Each foot of a toy robot rolls on two driven wheels, joined by this axle. A gear between them turns it. Datum: the axle's middle.

- Bearings: plain plastic holes of 2.6 mm, from 4.8 to 9.85 mm on each side.
- Wheels: blind bores of 1.97 mm, with mouths at ±10 mm and floors at ±13.8 mm.
- Gear: a 2.97 mm bore from -3.9 to -0.1 mm, put on from the plus end. It needs a stop at -3.9 mm.
- The case's inner face is at -4.8 mm.
- From 0.3 to 2.3 mm another wheel passes 1.87 mm from the axis.
- Wheels and gear must not slip at 73 mN m. The axle carries up to 5 N of weight.
- Everything is pressed on by hand, without gauges.
- Quantity: 400,000 a year.

Every piece on this axle is pressed to a stop, so the steps do the measuring. A collar 4.6 mm across and 0.8 mm long stops the gear at -3.9 mm. Its other face is 0.1 mm from the case and limits end play toward that side.

The diameters fall toward the ends: 3 mm under the gear, 2.5 mm in the bearings and 2 mm under the wheels. The gear therefore slides over the plus end and grips only at its seat. The knurled ends, about 2.2 mm over their crests, pass the 2.6 mm bearings without scratching them. At 2.5 mm the journal also clears the passing wheel by 0.6 mm.

The axle is 27.6 mm long, so its ends meet the floors of the wheels' bores and set the track.

All three seats have rolled straight knurls, 2.2 mm over the crests under each wheel and 3.2 mm under the gear. Smooth seats would not hold 73 mN m for long: the bores are only 0.03 mm tight, and that grip fades as the plastic creeps. The crests stand 0.1 mm into the plastic instead. With the whole torque on one wheel, 73 / 1.05 = 70 N presses on 12 x 0.1 x 2.8 = 3.4 mm² of their flanks. That is 21 MPa, about half of what the wheel's ABS yields at. Under the gear, 18 crests on a larger radius bring it down to 9 MPa. Each knurl stops 0.5 mm short of its seat's ends, which leaves the rolls room beside the collar and the journals.

Strength is no problem. If one wheel took the whole torque, the 1.8 mm core between its knurl's grooves would see 16 x 73 / (π x 1.8³) = 64 MPa. Soft C10C wire is enough. It is cold headed, which forms the collar and steps without waste.

CAD program (build123d, mm):

```python
"""Drive axle, with a straight knurl under the gear and under each wheel."""

from build123d import *

LEAD_IN = 0.3
SHAFT_D = 2
WHEEL_X = (10, 14.6)
HUB_FLOOR = 0.8  # the wheels have blind bores, and are pressed on until the axle meets this floor
AXLE_GEAR_X = (-0.1, -2.4, -3.9)
AXLE_JOURNAL, AXLE_SEAT, AXLE_COLLAR = 2.5, 3, (4.6, 0.8)
KNURL_H, KNURL_SHORT = 0.1, 0.5  # crests stand this far over the seat, with grooves as deep; a knurl stops this far short of its seat's ends


def stepped_profile(start, *steps):
    """A pin from z = start upward, in steps (diameter, end), with both ends chamfered."""
    corners = []
    for d, end in steps:
        corners += [(d / 2, start), (d / 2, end)]
        start = end
    (r0, z0), *middle, (r1, z1) = corners
    return [(0, z0), (r0 - LEAD_IN, z0), (r0, z0 + LEAD_IN), *middle, (r1, z1 - LEAD_IN), (r1 - LEAD_IN, z1), (0, z1)]


AXLE_END = WHEEL_X[1] - HUB_FLOOR
DRIVE_AXLE_PROFILE = stepped_profile(-AXLE_END, (SHAFT_D, -WHEEL_X[0]), (AXLE_JOURNAL, AXLE_GEAR_X[2] - AXLE_COLLAR[1]), (AXLE_COLLAR[0], AXLE_GEAR_X[2]),
    (AXLE_SEAT, AXLE_GEAR_X[0]), (AXLE_JOURNAL, WHEEL_X[0]), (SHAFT_D, AXLE_END))
profile = DRIVE_AXLE_PROFILE
SEATS = [(SHAFT_D, -AXLE_END, -WHEEL_X[0]), (AXLE_SEAT, AXLE_GEAR_X[2], AXLE_GEAR_X[0]), (SHAFT_D, WHEEL_X[0], AXLE_END)]  # diameter, start, end

with BuildPart() as part:
    with BuildSketch(Plane.XZ):
        Polygon(*profile, align=None)
    revolve(axis=Axis.Z)
    for d, start, end in SEATS:
        count = 6 * d  # a pitch of 0.52
        for mode, way in ((Mode.ADD, 1), (Mode.SUBTRACT, -1)):  # the crests, then the grooves between them
            with BuildSketch(Plane.XY.offset(start + KNURL_SHORT)):
                with PolarLocations(d / 2 - way * KNURL_H, count, way * 90 / count):
                    Rectangle(2 * KNURL_H * 2**0.5, 2 * KNURL_H * 2**0.5, rotation=45)
            extrude(amount=end - start - 2 * KNURL_SHORT, mode=mode)

result = part.part
```
